A 15 kg spool of welding wire turns on the side of a robot. It needs a cover against spatter and fingers, through which the operator can see how much wire is left.

Levels run outward along the spool's axis from the flat bar that the cover sits on. The spool is 270 mm in diameter, from level 18 to 120, and slides on and off from the open side; leave its outer flange in reach.

The spindle passes through with a 23.6 mm stub, 2 mm long, under a 70 mm collar that holds the cover. A 4 mm pin in the bar, 100 mm from the axis at 180°, stops it turning.

The wire runs off the spool to a guide at level 68. At a radius of about 155 mm it passes between -44° (empty spool) and -56° (full), and sweeps up to 25 mm either side of level 68. It must not rub.

There is no other load than a knock. 300 a year.

The operator must see through it and it must survive knocks and spatter, so I choose clear polycarbonate. A deep round tray at 300 a year suits vacuum forming over one turned tool.

The tray has a 153 mm radius at the back and is 112 mm deep. That leaves about 16 mm round the spool and lets its outer flange stand 8 mm proud, to be gripped. The side flares by 3° so that the part leaves its tool, and a 26 mm radius at the back corner keeps the sheet from thinning there. The sheet starts at 4 mm and stretches to a little over twice its area, so the wall averages near 2 mm. It isn't even, though: the back touches the tool first and stays thicker, and the side ends thinner. A thicker back would hold the collar up and keep the 2 mm stub off the bar, so it must be milled from the inside to 2 mm, +0/-0.2, in a 74 mm circle round the centre when the holes are cut.

A 24 mm hole passes the stub and a 4.8 mm hole the pin.

The wire leaves by a 65 mm round window at -50°, level 68. It spans about 12° to either side, which covers a full and an empty spool, with roughly 2 mm to spare at the widest sweep.

The part in FreeCAD (millimetres):

```python
"""Spool guard. Its levels run outward along the spool's axis, but the bar's face is at 178 here, not at 0."""

import math
import FreeCAD as App
import Part
from FreeCAD import Vector


def polar(r, angle):
    return r * math.cos(math.radians(angle)), r * math.sin(math.radians(angle))


SPOOL_PAD = 148
SPOOL_BAR = 30
GUARD_FACE = SPOOL_PAD + SPOOL_BAR
GUARD_R, GUARD_DEPTH, GUARD_T, GUARD_DRAFT, GUARD_HOLE = 153, 112, 2, 3, 24  # the spindle bears on the bar through the hole
WIRE_W = 246
GUARD_DOWEL_AT, GUARD_DOWEL_D = (-100, 0), 4  # clocks the guard, so that its window stays on the wire
WIRE_WAY = Part.makeCylinder(65 / 2, 16, Vector(*polar(GUARD_R - 8, -50), WIRE_W), Vector(*polar(1, -50), 0))  # wide enough for a full and an empty spool, from flange to flange


def guard_body(inset):
    face, flare = GUARD_FACE + inset, GUARD_DEPTH * math.tan(math.radians(GUARD_DRAFT))
    body = Part.makeCone(GUARD_R - inset, GUARD_R + flare - inset, GUARD_DEPTH - inset, Vector(0, 0, face))
    corner = [e for e in body.Edges if abs(e.CenterOfMass.z - face) < 0.01]
    return body.makeFillet(26 - inset, corner)


GUARD_CUTS = [
    Part.makeCylinder(GUARD_HOLE / 2, GUARD_T, Vector(0, 0, GUARD_FACE)),
    Part.makeCylinder((GUARD_DOWEL_D + 0.8) / 2, GUARD_T, Vector(*GUARD_DOWEL_AT, GUARD_FACE)),
    WIRE_WAY,
]

guard = guard_body(0).cut(guard_body(GUARD_T))
for hole in GUARD_CUTS:
    guard = guard.cut(hole)

result = guard
Part.show(result)
```
